- Output shaft of a salad spinner's drive: a gear turns it, and it turns and carries the plate that drives the basket.
- Datum: spin axis; height 0 is the underside of the gear teeth.
- Gear: 36 teeth, module 1.5, 20°, 45 mm away, PA6, from 0 to +8. Ratio wanted: 1.5. Tooth force 39 N.
- Bearing: ABS sleeve from −14.5 to +5.5, bore 8.6 mm radius at the top and 0.2 mm less at the bottom, outside 10.6 mm radius at the top.
- Plate: hexagon spigot from −16 to +5, 11.8 mm across flats at the bottom and 0.44 mm less at the top.
- Plug: comes up through the spigot. Its stem has 2.9 mm radius; two opposite lugs, 2.5 mm wide, reach 4 mm radius, with undersides at +7.5. Square to the lugs, two springy fingers, also 2.5 mm wide, reach 3.6 mm radius and rise to +8.5; they must catch in the hub, so that the plug cannot turn back by itself. A quarter turn must lock it, with a pull of up to 60 N.
- Fixed parts above: from +10.4 within 7 mm of the axis, from +8.5 further out, so the hub can lift 1 mm.
- 660 rpm, damp, 100,000 a year.

The tooth force should fall within the bearing, or the shaft would tilt. So the 24-tooth pinion is hollow underneath and sits over the sleeve like a cap, its 2 mm top running on the sleeve's end. The shaft hangs inside, 8.5 mm in radius, with 0.1 mm of play a side. It is bored to a hexagon with 0.1 mm a side for the spigot.

The top has a keyhole: a round hole of 3 mm radius with a slot 8.6 × 2.8 mm. The plug's lugs pass the slot, climb two ramps 0.4 mm high and come to rest against two stops. There the plug's fingers, which the round hole has squeezed in by 0.6 mm each, spring out into the slot and keep the plug from turning back; the slot's bevelled corners press them in again when a hand turns it. The lugs overlap the top by 1 mm each, about 5 mm² together, so 60 N gives 12 MPa. The stops are 1.5 mm high, and even with the hub lifted they clear the part above by 0.4 mm.

Acetal slides dry in ABS and bears that pressure easily. Two core pins meet in the keyhole, and the gate sits on a stop, where no lug lies.

CAD program (CadQuery, mm):

```python
"""Pinion hub. Pinion and hollow output shaft, drawn where they stand in the spinner: the brief's height 0 is z = 113.
The plate's spigot reaches up inside the bearing;
the plug's lugs pass the keyhole, and turn over two ramps onto the top, up to two stops."""

from math import acos, atan2, cos, degrees, pi, radians, sin, sqrt, tan
import cadquery as cq

WALL = 2
RIB_DRAFT = 0.6
CLOSE_PLAY = 0.1
SUMP_Z = 97
SPIGOT_HEX = 11.8
SPIGOT_H = 21
FIN_ANGLE = 36
CORD_D = 2
CORD_R = 26
MODULE, GEAR_TEETH, PINION_TEETH, BACKLASH, PRESSURE_ANGLE = 1.5, 36, 24, 0.3, 20
GEAR_Z = 113
PINION_H = 7.5
DRUM_AT = (-CORD_R - CORD_D, sqrt((MODULE * (GEAR_TEETH + PINION_TEETH) / 2) ** 2 - (CORD_R + CORD_D) ** 2))
SHAFT_R, HUB_BORE, END_PLAY = 8.5, 3, 0.3
KEYWAY_L, KEYWAY_W, KEYWAY_BEVEL, RAMP_L, RAMP_H, LUG_STOP_W, LUG_STOP_H = 8.6, 2.8, 0.9, 1, 0.4, 3.3, 1.5
LEDGE_Z = GEAR_Z + PINION_H
LUG_STOP_AT = (KEYWAY_W + LUG_STOP_W) / 2
GEAR_RATIO = GEAR_TEETH / PINION_TEETH
MESH_ANGLE = degrees(atan2(DRUM_AT[1], DRUM_AT[0]))
PINION_PHASE = MESH_ANGLE + GEAR_RATIO * (MESH_ANGLE + 180) + 180 / PINION_TEETH - FIN_ANGLE


def polar(r, angle):
    return r * cos(radians(angle)), r * sin(radians(angle))


def filled(line, top):
    """All that lies within and above a line that runs outward and upward."""
    corners = [(0, line[0][1]), *line, (0, top)]
    return cq.Workplane("XZ").polyline(corners).close().revolve(360, (0, 0), (0, 1))


def block(x, y, length, width, root, tip, draft=RIB_DRAFT):
    """A rib that drafts from the height root to the height tip."""
    return cq.Workplane("XY", origin=(x, y, root)).rect(length, width).extrude(tip - root, taper=draft)


def gear_outline(teeth, z):
    pitch_r = MODULE * teeth / 2
    base_r, root_r, tip_r = pitch_r * cos(radians(PRESSURE_ANGLE)), pitch_r - 1.25 * MODULE, pitch_r + MODULE

    def involute(r):
        angle = acos(min(base_r / r, 1))
        return tan(angle) - angle

    def flank(side, turn):
        half = (pi * MODULE - BACKLASH) / (4 * pitch_r) + involute(pitch_r)
        return [polar(r, turn + side * degrees(half - involute(r))) for r in (root_r, pitch_r, tip_r)]

    pitch = 360 / teeth
    wheel = cq.Workplane("XY", origin=(0, 0, z)).moveTo(*flank(-1, 0)[0])
    for i in range(teeth):
        rise, fall = flank(-1, i * pitch), flank(1, i * pitch)
        wheel = (
            wheel.threePointArc(rise[1], rise[2])
            .lineTo(*fall[2])
            .threePointArc(fall[1], fall[0])
            .threePointArc(polar(root_r, (i + 0.5) * pitch), flank(-1, (i + 1) * pitch)[0])
        )
    return wheel.close()


def spigot(play):
    return (
        cq.Workplane("XY", origin=(0, 0, SUMP_Z))
        .polygon(6, (SPIGOT_HEX + 2 * play) / cos(pi / 6))
        .extrude(SPIGOT_H + 2 * play, taper=RIB_DRAFT)
    )


under, rim_r = LEDGE_Z - WALL, MODULE * (PINION_TEETH / 2 - 1.25) - WALL
side, ramp_z = KEYWAY_W / 2, LEDGE_Z - RAMP_H
keyhole = (
    cq.Sketch()
    .circle(HUB_BORE)
    .rect(KEYWAY_L, KEYWAY_W)
    .clean()
    .vertices(cq.selectors.BoxSelector((-HUB_BORE, -KEYWAY_W, -1), (HUB_BORE, KEYWAY_W, 1)))
    .chamfer(KEYWAY_BEVEL)
    .reset()
)
ramp = (
    cq.Workplane("YZ")
    .polyline([(0, ramp_z), (side, ramp_z), (side + RAMP_L, LEDGE_Z), (0, LEDGE_Z)])
    .close()
    .extrude(-KEYWAY_L / 2)
)
stop = block(LUG_STOP_AT, LUG_STOP_AT, LUG_STOP_W, LUG_STOP_W, LEDGE_Z, LEDGE_Z + LUG_STOP_H)

hub = (
    gear_outline(PINION_TEETH, GEAR_Z)
    .extrude(PINION_H)
    .rotate((0, 0, 0), (0, 0, 1), PINION_PHASE)
    .cut(filled([(rim_r, GEAR_Z), (rim_r - 0.1, under)], under))
    .union(filled([(SHAFT_R - 0.2, SUMP_Z + END_PLAY), (SHAFT_R, under)], under))
    .cut(spigot(CLOSE_PLAY).translate((0, 0, END_PLAY)))
)
for angle in (0, 180):
    hub = hub.cut(ramp.rotate((0, 0, 0), (0, 0, 1), angle))
    hub = hub.union(stop.rotate((0, 0, 0), (0, 0, 1), angle))
hub = hub.cut(cq.Workplane("XY", origin=(0, 0, under)).placeSketch(keyhole).extrude(WALL + LUG_STOP_H))
hub = hub.cut(filled([(HUB_BORE + 0.4, under), (HUB_BORE - 0.1, under + 0.75)], under + 0.75))

result = hub
```
